In a gear shaping machine, a connecting rod with a ball end drives the cutter spindle up and down. Design the lower half of that ball joint, the half that takes the push.

- The hardened ball measures 50 mm. Its centre lies level with the spindle's end face.
- The spindle's end has a bore of 58 mm, 32 mm deep. A 30 mm hole goes on below it.
- A cap screwed over the spindle's end takes the pull. Grease enters through it at the level of the end face, outside the ball.
- Push: up to 14.8 kN at each upper reversal, 1,800 times a minute.
- The rod leans by up to 8.4° each way, and the spindle turns under the ball at up to 28 rpm.
- The seat should wear before the ball does, and must not work loose.
- 30 a year.

The seat is pounded thirty times a second while the ball slides in it. Aluminium bronze CuAl10 is strong enough for that and softer than the hardened ball, so the wear falls on the cheaper piece. It is turned, cup included.

The cup is turned 50.04 mm across. By estimate the press fit closes its thin rim by 0.03 mm, which still leaves room for a film. Between the 16 mm hole in its floor and its rim the push has π/4 x (50² - 16²) = 1,762 mm² to act on: 14,800 / 1,762 = 8.4 MPa. Below the ball's lowest point the seat reaches down another 7 mm to the floor of the spindle's bore.

The outside measures 58.04 mm and is pressed into the 58 mm bore, so that the seat can't shift under the changing load.

The rim ends 1 mm below the ball's centre. The ball drops in freely, and the gap left under the cap leads the grease to it.

The part in build123d (millimetres):

```python
"""Ball seat."""

from build123d import *

ADD = Mode.ADD
CUT = Mode.SUBTRACT
PLAY = 0.04  # machined sliding fits
BALL_D = 50
BALL_SEAT = 58
BALL_SEAT_DEEP = 32
BALL_SEAT_BORE = 16


def turned(*profile, mode=ADD):
    """A closed profile of (diameter, z), revolved about z."""
    revolve(Face(Wire.make_polygon([(d / 2, 0, z) for d, z in profile])), Axis.Z, mode=mode)


def stepped(start, *steps, bore=0, lead=1, mode=ADD):
    """A shaft or sleeve from z = start through steps of (diameter, end), with a lead-in at both ends."""
    starts = [start] + [end for _, end in steps]
    side = [p for (d, end), begin in zip(steps, starts) for p in ((d, begin), (d, end))]
    (first, _), (last, end) = side[0], side[-1]
    if lead:
        side = [(first - 2 * lead, start), (first, start + abs(lead)), *side[1:-1], (last, end - abs(lead)), (last - 2 * lead, end)]
    turned((bore, start), *side, (bore, end), mode=mode)


with BuildPart() as seat:
    stepped(-BALL_SEAT_DEEP, (BALL_SEAT + 0.04, -1), bore=BALL_SEAT_BORE)
    Sphere((BALL_D + PLAY) / 2, mode=CUT)

result = seat.part
```
